Two upright plates hang under a small rover's deck, 48 mm above the floor, and each carries a drive motor on its outer face, over a 4 mm spacer whose tongue stands in a slot of the deck with 0.3 mm play; 100 are needed a year, for indoor use. From the middle of the top edge, with x forward, 16 mm wide brackets hold it by M3 screws at x ±57, 21 mm down; the motor has M3 screws at x 9.8, 6.25 and 23.75 mm down, and the free end of its 5.4 mm shaft turns at x -10.5, 15 mm down; and 1.2 mm leads cross at x 27.6 and 29.6, 3.3 mm down. Inside, 24 mm from the plate, a caster swivels about x 56, and its wheel sweeps a radius of 24 mm at 30 mm down and 22.6 mm at 26 mm down, while a knock on the drive wheel pushes inward with 20 N in line with the shaft.

The plate is laser cut from 2 mm cast acrylic, 130 x 30 mm. The length covers the full width of both brackets. The height leaves the same 6.25 mm beyond each motor screw and keeps the lower edge 18 mm off the floor.

At that edge the caster wheel would just rub, so an arch of 8.5 mm radius is cut 4 mm high at x 56. A notch 12 mm wide and 5.5 mm deep lets the leads pass under the deck. The shaft turns in a 7 mm hole, with 0.8 mm all round.

Between the brackets' inner edges, 98 mm apart, the 20 N knock on the plate alone gives about 714 N mm at the motor screws. The section there is 30 - 2 x 3.4 = 23.2 mm high, so the stress is 46 MPa, against roughly 70 for the sheet. That is thin for a brittle material, and needs a test. The spacer's tongue is there to help: after 0.3 mm it meets the deck, which then shares the push. The shaft lies 16 mm below the middle of the deck's thickness and 16 mm behind the middle of the tongue, so the plate must still hold a twist of up to 20 x 16 = 320 N mm and a bending couple of up to as much again, and the test is made with spacer and deck in place. The same piece fits both sides.

The model, in OpenSCAD:

```openscad
// Side plate. Lying flat, with y = 0 along its top edge.

$fn = 96;

RIGHT = -1;
LEFT = 1;
SIDES = [RIGHT, LEFT];
M3_HOLE = 3.4;
PLATE_T = 2;
DECK_L = 130;
DECK_Z = 48;
SIDE_H = 30;
CORNER_R = 1.5;
WIRE_NOTCH_X = 29;
WIRE_NOTCH_W = 12;
WIRE_NOTCH_DEPTH = 5.5;
WIRE_NOTCH_R = 2;
ARCH_R = 8.5;  // an arch behind each front bracket lets the caster wheel swing past
ARCH_H = 4;
BRACKET_W = 16;
BRACKET_HOLE = 21;
BRACKET_X = (DECK_L - BRACKET_W) / 2;
AXLE_X = -10.5;
WHEEL_D = 66;
AXLE_Z = WHEEL_D / 2;
MOTOR_SCREW_X = 20.3;
MOTOR_SCREW_PITCH = 17.5;
SHAFT_D = 5.4;
CASTER_X = 64.5;
TRAIL = 8.5;  // from the caster's swivel axis to its wheel's axle
SWIVEL_X = CASTER_X - TRAIL;

axle_y = AXLE_Z - DECK_Z;

// a rectangle with its two bottom corners rounded
module blank() {
    hull() {
        translate([-DECK_L / 2, -SIDE_H / 2])
            square([DECK_L, SIDE_H / 2]);
        for (e = SIDES)
            translate([e * (DECK_L / 2 - CORNER_R), CORNER_R - SIDE_H])
                circle(r = CORNER_R);
    }
}

module wire_notch() {
    translate([WIRE_NOTCH_X, 0])
        offset(r = WIRE_NOTCH_R)
            square([WIRE_NOTCH_W - 2 * WIRE_NOTCH_R,
                    2 * (WIRE_NOTCH_DEPTH - WIRE_NOTCH_R)], center = true);
}

module outline() {
    difference() {
        blank();
        wire_notch();
        translate([SWIVEL_X, ARCH_H - ARCH_R - SIDE_H])
            circle(r = ARCH_R);
        for (e = SIDES) {
            translate([e * BRACKET_X, -BRACKET_HOLE])
                circle(d = M3_HOLE);
            translate([AXLE_X + MOTOR_SCREW_X, axle_y + e * MOTOR_SCREW_PITCH / 2])
                circle(d = M3_HOLE);
        }
        translate([AXLE_X, axle_y])
            circle(r = SHAFT_D / 2 + 0.8);
    }
}

linear_extrude(height = PLATE_T)
    outline();
```
